This wheel slows a servo's train by 4:1 and passes 0.68 N m at stall to the pinion it sits on. Heights start at its own seat on that pinion.

- Driving pinion: 12 teeth, module 0.3, profile shift +0.4, at 9.0 mm centre distance, toothed up to z = 2.175.
- Its own pinion offers a toothed stub: 12 teeth of module 0.4, shift +0.5, turned down to 5.3 mm, with roots at 4.2 mm. The stub is hardened and ground.
- Output shaft: 6.8 mm across, 11.0 mm from the axis, on the other side.
- A rotating bell lies 0.45 mm below the seat; a fixed bush begins at z = 2.45.
- Greased, about 260 rpm, with frequent shocks from a blocked arm.
- Needed: 20,000 a year.

Four to one from 12 teeth means 48, and a −0.4 shift keeps the 9.0 mm centres. The tips then reach 14.76 mm, which passes the output shaft with 0.22 mm to spare.

The teeth carry 0.68 / 0.0072 = 95 N. I make the face 2.0 mm, which gives about 530 MPa at the driving pinion's roots and leaves 0.45 mm below the fixed bush. Shocks at that stress call for hard teeth on both sides, so the wheel is turned, hobbed and case-hardened in 16MnCr5.

The hole is broached to the stub's tooth form, so the torque passes through teeth. Hardening covers the hole too, and a hard, thin disc could crack in a press fit. The hole is therefore 5.33 mm across the stub's 5.3 mm tips, and retaining compound fills the gap.

The model, in FreeCAD:

```python
"""Third wheel."""

from math import acos, cos, pi, radians, sin, tan

import FreeCAD as App
import Part
from FreeCAD import Vector

THIRD_WHEEL = (0.3, 48, -0.4)
THIRD_PINION = (0.4, 12, 0.5)
BACKLASH = 0.01


def tip_d(gear):
    return round(gear[0] * (gear[1] + 2 + 2 * gear[2]), 2)


def root_d(gear):
    return round(gear[0] * (gear[1] - 2.5 + 2 * gear[2]), 2)


LARGE_STUB = (5.3, 4.3, -0.03)
THIRD_FACE = 2.0


def polar(r, angle):
    return Vector(r * cos(angle), r * sin(angle), 0)


def tooth_outline(gear, tip, root, thin, pressure_angle=20):
    """Involute teeth between two diameters, one of them centred on +x."""
    module, count, shift = gear
    angle, pitch_r = radians(pressure_angle), module * count / 2
    involute = lambda a: tan(a) - a
    thickness = module * (pi / 2 + 2 * shift * tan(angle)) - thin
    half = lambda r: thickness / (2 * pitch_r) + involute(angle) - involute(acos(min(pitch_r * cos(angle) / r, 1)))
    spans, step = 4 if count < 17 else 2, 2 * pi / count  # a small pinion's flank takes two arcs
    flank = [(root + (tip - root) * k / spans) / 2 for k in range(spans + 1)]
    points = []
    for k in range(count):
        points += [*(polar(r, k * step - half(r)) for r in flank), polar(tip / 2, k * step),
                   *(polar(r, k * step + half(r)) for r in flank[::-1]), polar(root / 2, (k + 0.5) * step)]
    arcs = zip(points[::2], points[1::2], [*points[2::2], points[0]])
    return Part.Face(Part.Wire([Part.Arc(*arc).toShape() for arc in arcs]))


def stub_hole(pinion, stub):
    """The broached hole of a wheel, which fits the tips and flanks of its pinion's stub."""
    tip, pilot, grip = stub
    return tooth_outline(pinion, tip - grip, pilot, BACKLASH + grip / 2)


gear = THIRD_WHEEL
face = THIRD_FACE
hole = stub_hole(THIRD_PINION, LARGE_STUB)
backlash = BACKLASH

blank = Part.makeCylinder(tip_d(gear) / 2, face)
blank.rotate(Vector(0, 0, 0), Vector(0, 0, 1), 180 / gear[1])  # puts the seam in a tooth gap
teeth = tooth_outline(gear, tip_d(gear) + 0.01, root_d(gear), backlash)

wheel = blank.common(teeth.extrude(Vector(0, 0, face)))
wheel = wheel.cut(hole.extrude(Vector(0, 0, face)))

result = wheel
Part.show(result)
```
